Please design the foot of a robot arm. It joins the first joint to the stand and lets the supply cable in.

Datum: centre of the underside; 0° is where the cable enters.

- Stand: four M8 × 25 bolts on an 85 mm radius at 45°, 135°, 225°, 315°, which must enter it by 16.5 mm. Two Ø8 dowels at 90° and 270°, same radius, stand up 8 mm.
- Joint: its flange seats at 34.3 mm height, with a Ø145.8 register 4.5 mm deep. Ten M6 screws on a 65.5 mm radius, at ±30° to ±150° in 30° steps, enter 7.9 mm and are tightened to 8 N·m. A 3 mm stop pin, 5 mm deep, stands at 180° on that radius. An M2.5 radial screw at 0° sits 2.2 mm above the seat.
- Cable: M16 × 1.5 gland, 19 mm hexagon, 23 mm up. Wires turn up the centre.

Joint Ø150. Worst load 500 N·m. IP54; 3,000 yearly.

Nearly everything here is round, so the base is turned from 6061-T6 bar, then milled and anodised.

The barrel is Ø150, like the joint, with a Ø112 bore. That leaves a 19 mm wall with the M6 threads exactly in its middle. At 8 N·m each screw clamps with about 6.7 kN, and ten hold 10 × 6700 × 0.0655 × 0.15 = 658 N·m by friction, against 500.

A 2 mm lip, 4.4 mm high, centres the joint's register and stops just short of its 4.5 mm depth. The gland's thread has 18 mm of wall and a Ø22.5 flat for its hexagon. A 3 mm floor closes the bore below the wires.

The rim is Ø190 and 10 mm thick, spot-faced to 8.5 mm under the bolt heads. One dowel has a round hole and the other a 10 mm slot, so small errors in their spacing don't jam the foot. Two 6 mm ribs are left standing between rim and barrel when the bays are milled.

CAD program (CadQuery, mm):

```python
"""Base."""

from math import cos, hypot, radians, sin
import cadquery as cq

SHOULDER_HEIGHT = 127.3  # mounting face to J2
COUPLING_ANGLES = [side * a for side in (1, -1) for a in range(30, 151, 30)]
PILOT = 4.5  # depth of a port's recess
LIP = 2  # wall round that recess
KEY_PLATE = 6.5
STOP_PIN = (3, 8, 5, 2.98)  # diameter, length, depth in its hole, reamer
ALIGN_CLEARANCE, ALIGN_AT = 2.7, 2.2

BARREL_R = 75
FLANGE_OUT = 93  # to the face of the output flange
BOLT, BOLT_PITCH = (6, 16, 65.5), 1  # coupling: thread, length, radius

BASE_HEIGHT = SHOULDER_HEIGHT - FLANGE_OUT
BASE_D, BASE_RIM = 190, 10
BASE_RIB, BASE_RIB_ANGLES = (6, 93, 24, 7), (120, 240)  # width, radius of its toe, height at the barrel, blend
BASE_BORE, BASE_FLOOR = 112, 3
BASE_BOLTS, BASE_BOLT_HOLE, BASE_SPOT = 85, 8.5, (16, 8.5)  # radius; clearance; diameter and height of a bolt's seat
BASE_DOWELS, BASE_DOWEL, DOWEL_SLOT = (90, 270), 8, 10  # angles; diameter; the second hole is a slot
GLAND_AT, GLAND_FLAT, GLAND_SPOT = 23, 74, 22.5
GLAND_THREAD = (16, 23)  # diameter, depth


def polar(radius, angle, z=0):
    return (radius * cos(radians(angle)), radius * sin(radians(angle)), z)


def blind_hole(d, full, drill, depth):
    """A hole down from the origin: full size to one depth, then drilled to another, with a conical tip."""
    return (
        cq.Workplane("XZ")
        .polyline([
            (0, 0.5), (d / 2, 0.5), (d / 2, -full), (drill / 2, -full),
            (drill / 2, -depth), (0, -depth - 0.3 * drill),
        ])
        .close()
        .revolve(360, (0, 0, 0), (0, 1, 0))
    )


width, toe, height, blend = BASE_RIB
lip_top = BASE_HEIGHT + PILOT - 0.1
lip_r = BARREL_R - LIP

# body, with the slope of the ribs all round
base = (
    cq.Workplane("XZ")
    .polyline([
        (0, 0),
        (BASE_D / 2 - 0.5, 0), (BASE_D / 2, 0.5),
        (BASE_D / 2, BASE_RIM - 1), (BASE_D / 2 - 1, BASE_RIM),
        (toe, BASE_RIM), (BARREL_R, height),
        (BARREL_R, lip_top),
        (lip_r + 0.4, lip_top), (lip_r, lip_top - 0.4),
        (lip_r, BASE_HEIGHT),
        (BASE_BORE / 2 + 0.5, BASE_HEIGHT), (BASE_BORE / 2, BASE_HEIGHT - 0.5),
        (BASE_BORE / 2, BASE_FLOOR), (0, BASE_FLOOR),
    ])
    .close()
    .revolve(360, (0, 0, 0), (0, 1, 0))
)

# bays between the ribs
ribs = (
    cq.Workplane("XY", origin=(0, 0, BASE_RIM))
    .polarArray(BASE_D / 2, BASE_RIB_ANGLES[0], BASE_RIB_ANGLES[1] - BASE_RIB_ANGLES[0], len(BASE_RIB_ANGLES))
    .rect(toe, width)
    .extrude(height)
)
bays = (
    cq.Workplane("XY", origin=(0, 0, BASE_RIM))
    .circle(BASE_D)
    .circle(BARREL_R)
    .extrude(height)
    .cut(ribs)
    .edges("|Z")
    .filter(lambda e: abs(hypot(e.Center().x, e.Center().y) - BARREL_R) < 0.01 and e.Center().x < 0)
    .fillet(blend)
)
base = base.cut(bays)

# mounting bolts and their seats
bolt_seats = (
    cq.Workplane("XY", origin=(0, 0, BASE_SPOT[1]))
    .polarArray(BASE_BOLTS, 45, 360, 4)
    .circle(BASE_SPOT[0] / 2)
    .extrude(BASE_RIM)
)
bolt_holes = (
    cq.Workplane("XY")
    .polarArray(BASE_BOLTS, 45, 360, 4)
    .circle(BASE_BOLT_HOLE / 2)
    .extrude(BASE_RIM)
)
base = base.cut(bolt_seats).cut(bolt_holes)

# dowel hole and slot
dowel_d = BASE_DOWEL + 0.03
dowel_hole = cq.Workplane("XY", origin=polar(BASE_BOLTS, BASE_DOWELS[0])).circle(dowel_d / 2).extrude(BASE_RIM)
dowel_slot = (
    cq.Workplane("XY", origin=polar(BASE_BOLTS, BASE_DOWELS[1]))
    .slot2D(DOWEL_SLOT, dowel_d, BASE_DOWELS[1])
    .extrude(BASE_RIM)
)
base = base.cut(dowel_hole).cut(dowel_slot)

# cable gland
gland = cq.Workplane("YZ", origin=(GLAND_FLAT, 0, GLAND_AT))
base = base.cut(gland.circle(GLAND_SPOT / 2).extrude(3))
base = base.cut(gland.circle(GLAND_THREAD[0] / 2).extrude(-GLAND_THREAD[1]))

# the receiving half of a coupling: ten threads, the stop pin's hole and the alignment screw's
d, length, radius = BOLT
grip = length - KEY_PLATE
thread = blind_hole(d, grip + 1.75 * BOLT_PITCH, d - BOLT_PITCH, grip + 3.5 * BOLT_PITCH)
for angle in COUPLING_ANGLES:
    base = base.cut(thread.translate(polar(radius, angle, BASE_HEIGHT)))

pin_hole = blind_hole(STOP_PIN[3], STOP_PIN[2], 2.8, STOP_PIN[2] + 1)
base = base.cut(pin_hole.translate(polar(radius, 180, BASE_HEIGHT)))

align_hole = (
    cq.Workplane("YZ", origin=(lip_r - 0.5, 0, BASE_HEIGHT + ALIGN_AT))
    .circle(ALIGN_CLEARANCE / 2)
    .extrude(LIP + 1)
)
base = base.cut(align_hole)

result = base
```
